- The key that a person holds down to lead a robot arm by hand. 1,000 a year.
- Heights count from the underside of the plate that it comes through. The opening is 20.4 × 11.4 mm with round ends.
- The panel round the key ends at +4.4 to +4.7 mm, and the key may stand out by less than 0.5 mm.
- A circuit board lies at −6 mm. Its switch, in the middle, ends at −1.7 mm and works at 2.55 N.
- Two screw bosses, up to 4.8 mm thick, stand 10.5 mm either side of the middle, across the opening's short way.
- Splashes and dust must not reach the board through the opening.

One soft piece can be key, spring and seal, so I press it in silicone. The key is 20 × 11 mm, 0.2 mm clear of the opening all round, and 4.8 mm high with a 0.6 mm round on its edge.

It hangs on a membrane 0.6 mm thick, with a free width of 1.3 mm between key and skirt. The skirt is 1.2 mm thick and 6.8 mm high in a room of 6 mm. Plate and board squeeze it by 0.8 mm, and that closes the opening against splashes without a separate gasket. Its outside is 25 × 16 mm, which just clears the bosses.

A 4 mm plunger ends at −1.0 mm, 0.7 mm above the switch while the skirt is free. In place, the plate pushes the skirt's top down by 0.4 mm, and membrane and key sink with it by 0.3 mm. That leaves 0.4 mm. A plunger 0.3 mm longer would keep only 0.1 mm, which the scatter of a pressed part can use up, and then it would bear on the switch all the time.

CAD program (CadQuery, mm):

```python
"""Button. A key on a membrane, flush with the panel; its skirt is squeezed between plate and board, and seals the opening."""

import cadquery as cq

PANEL_DEPTH = 2.8
PANEL_DOME = 2
BUTTON = (20, 11)
BUTTON_DROP = 6
SWITCH_HEIGHT = 4.3
BUTTON_SKIRT, SKIRT_SQUEEZE, SWITCH_GAP = (1.3, 2.5), 0.4, 0.4  # the gap is that in place
KEY_SINK = 0.3  # of membrane and key, when plate and board squeeze the skirt


def button_outline(grow=0, z=0):
    return (
        cq.Workplane("XY")
        .workplane(offset=z)
        .slot2D(BUTTON[0] + 2 * grow, BUTTON[1] + 2 * grow, 90)
    )


key = button_outline().extrude(PANEL_DEPTH + PANEL_DOME).faces(">Z").edges().fillet(0.6)
membrane = button_outline(BUTTON_SKIRT[1]).extrude(-0.6)

skirt_height = BUTTON_DROP + 2 * SKIRT_SQUEEZE
skirt = (
    button_outline(BUTTON_SKIRT[1], SKIRT_SQUEEZE)
    .extrude(-skirt_height)
    .cut(button_outline(BUTTON_SKIRT[0], SKIRT_SQUEEZE).extrude(-skirt_height))
)

plunger = cq.Workplane("XY").circle(4 / 2).extrude(SWITCH_HEIGHT + SWITCH_GAP + KEY_SINK - BUTTON_DROP)

button = key.union(membrane).union(skirt).union(plunger)

result = button
```
